- Closes the rear of a drone's electronics deck and holds the emergency stop button.
- Datum: the middle of the deck's rear edge, on its top; y points forward, z up.
- Frame walls: outer faces at x = ±138, with an M4 nut in each at y = 23, z = 15.5.
- Arm flanges stand on those walls from y = 57 forward, out to x = ±150 and up to z = 81.5. A beam between them begins at y = 50 and is as high.
- The main canopy begins at y = 110. There it is 285 mm wide, 88.5 mm high at the sides and 112.5 mm in the middle.
- Stop button: for a 22 mm panel hole, facing rearward at x = 0, z = 35.5, with a 30 mm ring nut behind. It gets hit hard by hand.
- A receiver stands on the deck under the cover, from x = -80 to -40 and y = 4 to 48, 18 mm high.
- Must come off alone for service. Drizzle and sun.
- 50 a year.

Fifty covers a year do not pay for a mould, and the shape is faceted and notched, so it is sintered from PA12 powder with a 2 mm wall, 5 mm at the rear.

At the front it takes the canopy's width and sits 3 mm lower in the middle, which hides small errors between the two. From there it slopes down to a flat rear wall, 66.5 mm high in the middle, which gives the button a square seat in a 22.3 mm hole with room for its nut.

The sides are cut away round the arm flanges, with 1.5 mm clear behind them and 1 mm above. The roof carries on over the beam to the canopy.

The shell stands 2.5 mm off the frame walls. At each M4 screw a 12 mm pad fills that gap, so tightening does not bend the side in. Two screws release the whole cover.

How far the rear wall gives under a hard blow on the button is to be tested.

A 2 mm rear wall with a free lower edge would be too weak for that blow: 250 N on the button would bend it at the roof with about 120 MPa, and PA12 bears about 48. So the wall is 5 mm thick, grown outward to keep clear of the receiver, and its outer 2.5 mm reach 5 mm down behind the deck's rear edge, which holds it once it has given 0.5 mm. That leaves about 25 MPa, at the edge of the button's hole. The button must be one that clamps a 5 mm wall; many 22 mm ones take 6.

The joint with the canopy is a 0.5 mm gap above the electronics, and left open it would let drizzle in. So a 2 mm lip reaches 10 mm forward under the canopy, 2 to 2.6 mm below its inner face, with a 3 mm strip of foam rubber glued on top. A 4 mm rib inside the roof's front edge carries the lip. With its screws out, the cover slides back 10 mm before it lifts off.

The model, in build123d, without the foam strip:

```python
"""Tail cover. Here y points rearward, and x is reversed too; the brief's datum lies at (0, 415, 676.5)."""

from build123d import *

X = Vector(1, 0, 0)
Y = Vector(0, 1, 0)
SIDES = (1, -1)
CLEAR = {3: 3.4, 4: 4.5, 5: 5.5, 6: 6.6, 8: 9}
ARM_Z = 718
FRAME_IN = 135
WALL_T = 3
FRAME_OUT = FRAME_IN + WALL_T
ROOT_Y = {"front": -120, "rear": 290}
BEAM_H = 80
RAIL_H = 40
RAIL_Z = 655
RAIL_TOP = RAIL_Z + RAIL_H / 2
DECK_T, DECK_REAR = 1.5, 415
DECK_TOP = RAIL_TOP + DECK_T
COVER_SCREWS = {"canopy": [(-235, 692), (-15, 745), (185, 745)], "tail": [(392, 692)]}  # y, z
CANOPY_ROWS = [(-288, 126, 738, 751, 56, 755), (-268, 142.5, 749, 765, 62, 770), (-200, 142.5, 763, 779, 74, 786),
               (-60, 142.5, 765, 788, 92, 798), (120, 142.5, 765, 790, 88, 800), (305, 142.5, 765, 783, 70, 789)]
COVER_REAR, REAR_WALL = DECK_REAR + 3, 5  # the rear wall grows outward, clear of the receiver
TAIL_ROWS = [(305.5, 142.5, 764, 781, 70, 786), (372, 142.5, 763, 776, 64, 781), (DECK_REAR, 142.5, 722, 738, 58, 743), (COVER_REAR, 142.5, 722, 738, 58, 743)]
SHELL = 2
LIP_GAP = 2  # between the canopy's inner face and the lip, for a 3 mm strip of foam rubber
STOP_AT = (0, COVER_REAR, 712)


def on(point, out):
    """A place on a face: its z points out of the face."""
    return Plane(origin=point, z_dir=out).location


def boss(d, height, *places):
    with Locations(*places):
        Cylinder(d / 2, height, align=(Align.CENTER, Align.CENTER, Align.MIN))


def hole(d, depth, *places):
    with Locations(*places):
        Cylinder(d / 2, depth, align=(Align.CENTER, Align.CENTER, Align.MAX), mode=Mode.SUBTRACT)


def outline(points, plane=Plane.XY):
    """A polygon; a third number rounds that corner."""
    with BuildSketch() as sketch:
        with BuildLine():
            Polyline(*[p[:2] for p in points], close=True)
        make_face()
        for x, y, r in (p for p in points if len(p) > 2):
            fillet(sketch.vertices().sort_by_distance((x, y, 0))[0], r)
    face = sketch.sketch.face()
    return plane * (face if face.normal_at().Z > 0 else -face)


def rounded(w, h, r, plane=Plane.XY, at=(0, 0)):
    return outline([(at[0] + a * w / 2, at[1] + b * h / 2, r) for a, b in ((1, 1), (-1, 1), (-1, -1), (1, -1))], plane)


def across_x(x):
    """A sketch plane with y across and z up; it is extruded toward +x."""
    return Plane.YZ.offset(x)


def across_y(y):
    """A sketch plane with x across and z up; it is extruded toward -y."""
    return Plane.XZ.offset(-y)


def cover_body(rows, wall=0.0):
    """The faceted outside of the canopy or tail, or with a wall the room inside it."""
    sections = []
    for y, half, side, shoulder, crown_half, crown in rows:
        right = [(half - wall, DECK_TOP - wall), (half - wall, side - wall / 2, 12), (half - 22 - wall / 2, shoulder - wall, 12), (crown_half + 12, shoulder + 1 - wall, 8), (crown_half, crown - wall, 10)]
        sections.append(outline(right + [(-p[0], *p[1:]) for p in reversed(right)], across_y(y)))
    return Solid.make_loft([s.outer_wire() for s in sections], ruled=True)


def flange_notches():
    for y in ROOT_Y.values():
        extrude(rounded(139, 2 * BEAM_H, 6, across_x(0), (y, ARM_Z - BEAM_H / 2 + 1)), 200, both=True, mode=Mode.SUBTRACT)


def cover_screws(name):
    """Pads down to the side walls, and the holes through them."""
    half = CANOPY_ROWS[1][1]
    boss(12, half - FRAME_OUT, *[on((s * FRAME_OUT, y, z), s * X) for s in SIDES for y, z in COVER_SCREWS[name]])
    hole(CLEAR[4], half - FRAME_OUT, *[on((s * half, y, z), s * X) for s in SIDES for y, z in COVER_SCREWS[name]])


def under_canopy(front, rear, wall):
    """The shape of the canopy's rear end, taken in by wall."""
    return cover_body([(y, *CANOPY_ROWS[-1][1:]) for y in (front, rear)], wall)


# The room begins 4 mm behind the front edge, which leaves a rib there to carry the lip
room = [(309.5, 142.5, 763.9, 780.6, 69.5, 785.6), (TAIL_ROWS[1][0] - 1, *TAIL_ROWS[1][1:]), (DECK_REAR - SHELL, *TAIL_ROWS[2][1:])]
with BuildPart() as part:
    add(cover_body(TAIL_ROWS))
    add(under_canopy(295.5, 307, SHELL + LIP_GAP))  # the lip
    add(cover_body(room, SHELL), mode=Mode.SUBTRACT)
    add(under_canopy(295, 310, 2 * SHELL + LIP_GAP), mode=Mode.SUBTRACT)
    extrude(rounded(260, 10, 2, across_y(COVER_REAR), (0, DECK_TOP)), 2.5)  # reaches 5 down behind the deck's edge
    flange_notches()
    cover_screws("tail")
    hole(22.3, REAR_WALL, on(STOP_AT, Y))  # standard 22 mm panel hole

result = part.part
```
